- 300 a year: one on each side of a survey boat's battery tray, to keep the boat afloat when it is full of water. Each must displace at least 1.3 litres.
- Datum: the boat's centreline, and the tray's underside as height zero, in mm.
- The hull's inside is 205 from the centreline at height −8 and 212 at height 84. From height 92 the deck slopes inward, to 209 at height 102.
- The hull's floor is below −10 for the first 225 from the aft bulkhead, then rises to −4 at the fore one. Other parts begin at height 102.5.
- The tray and its straps reach 133 from the centreline. The straps are hooked at height 64, by fingers from above.
- Bulkheads leave 256 lengthwise. The hull's side is straight for the first 196 from the aft one, then curves gently inward.
- Always damp; glued in for the life of the boat.

The block should fill the space beside the tray, but leave room for a hand. Closed-cell polyethylene foam takes up no water and weighs about 40 g here.

It is sawn from a long bevelled strip, so the section is constant and no mould is needed. The outer face follows the hull's slope, and its top corner is bevelled to stay inside the deck. The inner face stands 135 mm from the centreline, just clear of the straps.

Above height 42 that face slants away, to 167 mm at the top. Where the straps hook in, this opens about 14 mm for the fingers.

A length of 200 mm stays on the nearly straight part of the hull, so the ends need no taper. The section of 71 cm² then gives 1.4 litres. Turned end for end, the same block fits the other side.

The part in OpenSCAD (millimetres):

```openscad
// Side foam. The origin is on the boat's centreline, 78 below the tray's underside, at the middle of the block's length.

$fn = 96;

BEAM = 488;
FENDER_OUT = 8;
WALL = 4;
HALF = BEAM / 2 - FENDER_OUT;
FLANGE = 20;
SEAM = 170;
TOPSIDE = 4;
TRAY_Z = 78;
LUG_H = 72;
SIDE_FOAM_L = 200;
SIDE_FOAM_Y = 135;
SIDE_FOAM_TOP = SEAM + 10;

// The hull's inside half width amidships.
function hull_side(z) =
    HALF - FLANGE - WALL / cos(TOPSIDE) - (SEAM - WALL - z) * tan(TOPSIDE);

// Its inner shoulder is cut away for the fingers that hook the straps.
module side_foam_section() {
    polygon([
        [SIDE_FOAM_Y, TRAY_Z - 8],
        [hull_side(TRAY_Z - 8), TRAY_Z - 8],
        [hull_side(SEAM - 8), SEAM - 8],
        [hull_side(TRAY_Z), SIDE_FOAM_TOP],
        [SIDE_FOAM_Y + 32, SIDE_FOAM_TOP],
        [SIDE_FOAM_Y, TRAY_Z + LUG_H - 30]
    ]);
}

module side_foam(length = SIDE_FOAM_L) {
    rotate([90, 0, 90])
        linear_extrude(height = length, center = true)
            side_foam_section();
}

side_foam();
```
